Damp pellets drop from the front of a press and must reach a tray 30 mm high on the table. x runs back from the front of the press's lugged ring, and heights are from the barrel's axis. The table's top is at -94 mm.

The ring lies within a radius of 38 mm, from x = 0 to 18.5. Behind it the barrel is round, with a radius of 26.2 mm at x = 21, shrinking 1 mm in 100. It is free to about x = 55. Each side has a notch from x = 28 to 50, 1.8 mm deep, whose floor lies 1.9 to 3.7 mm above the axis. Pellets leave within 23 mm of the axis, just in front of x = 4.

The part must clip on from below and come off for washing, without tools. It carries only pellets. Yearly quantity: 20,000.

The chute is one polypropylene moulding with a 1.6 mm wall, springy enough to be its own clip. A saddle wraps the barrel from x = 23.5 to 54.5, and its ears rise about 10 mm above the axis, past the widest point. It is moulded 0.5 mm smaller in radius than the barrel, so it clasps without rattling.

Inside each ear a 1.2 mm barb drops into the notch. Its upper flank is steep, to ride on from below; its lower flank is only 20 degrees from level, to hold. Lifting an ear frees it. The barbs run along the barrel, so they leave the mould in that direction.

In front the wall steps out to a trough of 38.9 mm inside radius, which clears the ring. It falls 20 degrees and ends at x = -20.2, with its underside 55 mm below the axis. That leaves 39 mm for the tray. A steeper trough would take room from it, so sliding of sticky pellets has to be tested.

The part in CadQuery (millimetres):

```python
"""Chute."""

from math import cos, radians, sin, sqrt, tan
import cadquery as cq

BARREL_X = 21
BARREL_END_X = 120.5
BARREL_R = 26.2
BARREL_END_R = 25.2
CHUTE_T, CHUTE_R, CHUTE_STEP_X, CHUTE_END_X, CHUTE_SLOPE = 1.6, 40.5, 23.5, 54.5, 20
EAR_Z, CHUTE_RIM_Z, CHUTE_TIP, CHUTE_GRIP = 10.5, -8, (-21.5, -60), 0.5  # the saddle is moulded smaller than the barrel
BARB_X = 28
BARB_END_X = 50
BARB_Z = 3
BARB_H = 1.2
BARB_HOLD, BARB_RAMP = 20, 60  # its lower and upper flank, in degrees from level


def taper(length, degrees):
    return length * tan(radians(degrees))


def barrel_r(x):
    return BARREL_R + (BARREL_END_R - BARREL_R) * (x - BARREL_X) / (BARREL_END_X - BARREL_X)


def barbs(start, end):
    """The catches inside the chute's ears."""
    reach = BARB_H + CHUTE_T / 2
    sections = []
    for x in (start, end):
        y, low = barrel_r(x) - CHUTE_GRIP - BARB_H, BARB_Z - taper(x - BARB_X, 0.5)
        top = BARB_Z + 0.5
        points = [
            (y, low),
            (y + reach, low - taper(reach, BARB_HOLD)),
            (y + reach - 0.6, top + taper(reach - 0.6, BARB_RAMP)),
            (y, top),
        ]
        sections.append(cq.Wire.makePolygon([cq.Vector(x, *p) for p in points], close=True))
    barb = cq.Workplane(obj=cq.Solid.makeLoft(sections))
    return barb.mirror("XZ", union=True)


def chute_form(wall):
    """Saddle, step and sloping trough as one solid: the inside for wall = 0, or the outside."""
    step, r, bend = CHUTE_STEP_X - CHUTE_T + wall, CHUTE_R - CHUTE_T + wall, CHUTE_STEP_X - 4.5
    saddle = [(x, barrel_r(x) - CHUTE_GRIP + wall) for x in (step, CHUTE_END_X)]
    corner = step - bend
    form = (
        cq.Workplane("XZ")
        .moveTo(bend, r)
        .threePointArc((bend + corner / sqrt(2), r - corner + corner / sqrt(2)), (step, r - corner))
        .lineTo(*saddle[0])
        .lineTo(*saddle[1])
        .lineTo(CHUTE_END_X, 0)
        .lineTo(bend, 0)
        .close()
        .revolve(360, (0, 0, 0), (1, 0, 0))
        .edges("%CIRCLE")
        .filter(lambda e: abs(e.radius() - saddle[0][1]) < 0.01)
        .fillet(2.4 - wall)
    )
    mouth = cq.Face.makeFromWires(cq.Wire.makeCircle(r, cq.Vector(bend, 0, 0), cq.Vector(1, 0, 0)))
    slope = cq.Vector(-cos(radians(CHUTE_SLOPE)), 0, -sin(radians(CHUTE_SLOPE)))
    trough = cq.Solid.extrudeLinear(mouth, slope * 50)
    return form.union(cq.Workplane(obj=trough))


def chute_side(back):
    """Side view of the rim, from the tip over the ears to x = back."""
    ear = CHUTE_STEP_X + 2
    return (
        cq.Workplane("XZ")
        .moveTo(*CHUTE_TIP)
        .spline([(-9, -26), (10, CHUTE_RIM_Z - 1)], tangents=[(0.25, 1), (1, 0.07)], includeCurrent=True)
        .lineTo(ear, CHUTE_RIM_Z)
        .lineTo(ear, EAR_Z - 1.5)
        .lineTo(back, EAR_Z)
        .lineTo(back, -80)
        .lineTo(CHUTE_TIP[0], -80)
        .close()
        .extrude(2 * CHUTE_R)
        .edges("|Y")
        .filter(lambda e: e.Center().z > 0)
        .fillet(7)
        .mirror("XZ", union=True)
    )


result = (
    chute_form(CHUTE_T)
    .cut(chute_form(0))
    .intersect(chute_side(CHUTE_END_X - 0.1))
    .union(barbs(BARB_X, BARB_END_X))
)
```
